- Closes the service opening in the elbow of a robot arm that is wiped down daily beside the public.
- Datum: the elbow axis is y, with the opening toward −y. z starts parallel to the forearm's axis, which lies at x = 50, y = 0. Turn x and z by 27° about y, toward the forearm's axis.
- The housing's rim lies at y = −13 and carries a bead of soft foam, 1.5 mm high, to be pressed to 1 mm. The opening runs up to z = 85, with a 17 mm corner.
- Four lugs with M3 threads, level with the rim, at x, z = −43, −16; 43, −16; −42, 60; 45, 60.
- Boards and cables inside reach y = −42.
- The outside continues the housing's curved skin (surface supplied), which bulges to about y = −54, in the same white.
- Load: a hand leaning on it. IP54, 0 to 50 °C.
- 1,000 a year; opened with a hex key.

A curved skin that carries no arm load, made a thousand times a year, suits an injection mould. I use PC-ABS, painted to match the housing, with a 2.5 mm wall. That leaves several millimetres over the cables at the deepest part of the bulge.

Everything draws along y. The four screw bosses are 10 mm wide with 1° of draft, and run out to the side wall as ribs. Each screw head sinks into a 6.2 mm pocket, with 3 mm of plastic under it.

Foam is a poor stop for a screw. So each boss has a 5.6 mm foot that reaches 1 mm across the seam and lands on the lug. The screw clamps plastic on metal, and the foam is always pressed by the same 0.5 mm.

The mould fills through a small rib beside one boss, which keeps the gate's mark inside and clear of the gasket.

The part in build123d (millimetres):

```python
"""Elbow cover, drawn in the housing's axes as they lie before the brief's turn of 27 degrees: z is parallel to the forearm's axis."""

import math
from dataclasses import dataclass
from functools import cache
from itertools import accumulate
from build123d import *

ELBOW_OFFSET = 50
COVER_WALL = 2.5
SEAM_GAP = 1
DRAFT = 1
SIDE_FACE = 58  # the housing's face at the elbow joint, from y = 0
BAND_STATION = 200  # the housing's face at the forearm, from the elbow axis
BAND_D = 87
CLEARANCE = {2: 2.4, 2.5: 2.9, 3: 3.4, 4: 4.5, 5: 5.5, 6: 6.6, 8: 9}
BAND_R = BAND_D / 2
ELBOW = (
    (BAND_R, BAND_STATION, -BAND_R, BAND_STATION, ELBOW_OFFSET, BAND_R, 0, 0),
    (45, 170, -45, 170, 50.5, 45, 0, 0),
    (46, 137, -47, 135, 49.5, 46.5, 0, 4),
    (47, 105, -50, 97, 44.5, 47.5, 0.02, 11),
    (48, 81, -53, 55, 34.5, 49.5, 0.06, 18),
    (49, 67, -54, 14, 22, 52, 0.11, 23),
    (50, 60, -48, -23, 10, 54, 0.15, 25),
    (51.5, 57, -28, -46, 3, 55, 0.1, 25),
    (53, 56, -1, -54, 0.5, 55, 0.03, 25),
    (55, 55, 28, -55, 0, 55, 0, 25),
    (SIDE_FACE, 55, SIDE_FACE, -55, 0, 55, 0, 25),
)


@dataclass(frozen=True)
class Cover:
    """A cover that is cut from a link's skin, and comes off along y."""

    skin: tuple
    side: int  # the way it comes off
    turn: float  # its middle line, turned about y
    edge: tuple  # its parting seen from the side: y, z, corner radius
    screws: tuple  # x, y of the pad, z, and the way to the nearest wall
    free: int = 0  # how many of the first bosses stand free of the wall
    notched: bool = False  # the other screws lie in open notches, for a steep wall would end in a feather edge over a round recess
    beaded: bool = False  # the link has a bead under its rim, round the opening's corners


ELBOW_COVER = Cover(
    ELBOW, -1, 27, ((-14, -130, 0), (-14, 84, 16), (-140, 106, 0)),
    ((-43, -14, -16, 200), (43, -14, -16, -20), (-42, -14, 60, 175), (45, -14, 60, 5)),
)
COVER_BOSS_D, COVER_POCKET_D, COVER_FLOOR = 10, 6.2, 2
LUG_D = 10
PAD_D = 5.6
GATE_D = 2


def half_section(points):
    """The sketch of a turned shape from (radius, z) corners."""
    with BuildSketch(Plane.XZ) as sketch:
        with BuildLine():
            Polyline(*points, close=True)
        make_face()
    return sketch.sketch


def turned(points, at=Pos()):
    """A solid of revolution, to add or to cut with."""
    return Solid.revolve(half_section(points).face(), 360, Axis.Z).moved(at)


def ring(bore, outside, z0, z1):
    """Corners of a plain ring or disc."""
    return [(bore / 2, z0), (outside / 2, z0), (outside / 2, z1), (bore / 2, z1)]


def faired(rows, wall=0, count=25):
    """Rows at even steps on splines through the given ones, set in by a wall's thickness."""
    run = [0, *accumulate(math.dist(a[:2], b[:2]) + math.dist(a[2:4], b[2:4]) for a, b in zip(rows, rows[1:]))]
    curves = [Edge.make_spline([Vector(v, s) for v, s in zip(column, run)], parameters=run).geom_adaptor() for column in zip(*rows)]
    out = []
    for k in range(count):
        s = run[-1] * k / (count - 1)
        row, rate = [c.Value(s).X() for c in curves], [c.DN(s, 1).X() for c in curves]
        across = Vector(row[2] - row[0], row[3] - row[1])
        for i, inward in ((0, across), (2, -across)):
            normal = Vector(rate[i + 1], -rate[i]).normalized()
            normal *= math.copysign(1, normal.dot(inward)) * wall
            row[i], row[i + 1] = row[i] + normal.X, row[i + 1] + normal.Y
        row[5] -= wall
        out.append(row)
    return out


@cache
def skin(rows, wall=0):
    """A link's flowing body, lofted through its sections; with a wall, the room inside it."""
    round_arc, sections = 0.552, []  # the handle length at which a cubic follows a quarter ellipse
    for y0, z0, y1, z1, x, half, fuller, swing in faired(rows, wall):
        middle = Vector(x, (y0 + y1) / 2, (z0 + z1) / 2)
        u, v = (way.rotate(Axis.Y, swing) for way in (Vector(0, y0 - y1, z0 - z1) / 2, Vector(half, 0, 0)))
        quarters = ((u, v, round_arc), (v, -u, round_arc + fuller), (-u, -v, round_arc + fuller), (-v, u, round_arc))
        sections.append(Wire([Edge.make_bezier(*(middle + p for p in (a, a + b * f, b + a * f, b))) for a, b, f in quarters]))
    return Solid.make_loft(sections)


def cover_outline(cover, gap):
    """The cover's side of its parting, seen from the side; gap moves the parting into the link."""
    (y0, z0, _), (y1, z1, radius), (y2, z2, _) = cover.edge
    dy, dz = -cover.side * gap, gap * math.copysign(1, z1 - z0)
    outline = Face(Wire.make_polygon([(-150, y0 + dy, z0), (-150, y1 + dy, z1 + dz), (-150, y2, z2 + dz), (-150, y2, z0)]))
    return outline.fillet_2d(radius + gap, [outline.vertices().sort_by_distance((-150, y1, z1))[0]])


def cover_side(cover, gap=0):
    return Solid.extrude(cover_outline(cover, gap), (300, 0, 0)).moved(Rot(0, cover.turn, 0))


def cover_pads(cover, lift=0):
    """Where the cover's screws pass its parting: z the way it comes off, x toward the nearest wall."""
    ways = [(Vector(x, y, z), Vector(1, 0, 0).rotate(Axis.Y, -a)) for x, y, z, a in cover.screws]
    return [Rot(0, cover.turn, 0) * Plane(at, x_dir=way, z_dir=(0, cover.side, 0)).location * Pos(0, 0, lift) for at, way in ways]


def lug(d, z0, z1, taper=0, reach=18):
    """A round-nosed rib from a screw to the wall."""
    with BuildPart() as rib:
        with BuildSketch(Plane.XY.offset(z0)):
            with Locations((reach / 2, 0)):
                SlotCenterToCenter(reach, d)
        extrude(amount=z1 - z0, taper=taper)
    return rib.part


def cover_gate(cover):
    """The mould fills through a rib beside one boss, clear of the gasket and of the link."""
    return cover_pads(cover)[cover.free - 1] * Pos(-LUG_D / 2 - GATE_D, 0, 0)


def cover_room(cover):
    """The hollow side of a cover, with its screw bosses."""
    rib, boss = lug(COVER_BOSS_D, -3, 70, -DRAFT), turned([(0, -3), (COVER_BOSS_D / 2, -3), (COVER_BOSS_D / 2 + 0.5, 25), (0, 25)])
    bosses = [at * (boss if k < cover.free else rib) for k, at in enumerate(cover_pads(cover))]
    return skin(cover.skin, COVER_WALL).cut(*bosses).cut(cover_gate(cover) * lug(GATE_D, -3, 50, -DRAFT / 2, reach=3))


def cover_pockets(cover):
    """Recess and hole of each screw."""
    hole, pocket, slope = CLEARANCE[3] / 2, COVER_POCKET_D / 2, math.tan(math.radians(DRAFT))
    corners = [(0, -SEAM_GAP), (hole, -SEAM_GAP), (hole + 0.05, COVER_FLOOR), (pocket, COVER_FLOOR), (pocket + 70 * slope, 70), (0, 70)]
    notch = lug(COVER_POCKET_D, COVER_FLOOR, 70, -DRAFT) + turned([*corners[:3], (0, COVER_FLOOR)])
    return [at * (notch if cover.notched and k >= cover.free else turned(corners)) for k, at in enumerate(cover_pads(cover))]


def cover_feet(cover):
    """Each boss reaches across the seam, so that its screw clamps on the link and not on the foam."""
    return [turned(ring(0, d, -SEAM_GAP, 0.5), at) for d, at in (*((PAD_D, pad) for pad in cover_pads(cover)), (GATE_D - 0.1, cover_gate(cover)))]


cover = ELBOW_COVER

with BuildPart() as shell:
    add(skin(cover.skin))
    add(cover_side(cover), mode=Mode.INTERSECT)
    add(cover_room(cover), mode=Mode.SUBTRACT)
    add(cover_feet(cover))
    add(cover_pockets(cover), mode=Mode.SUBTRACT)

result = shell.part
```
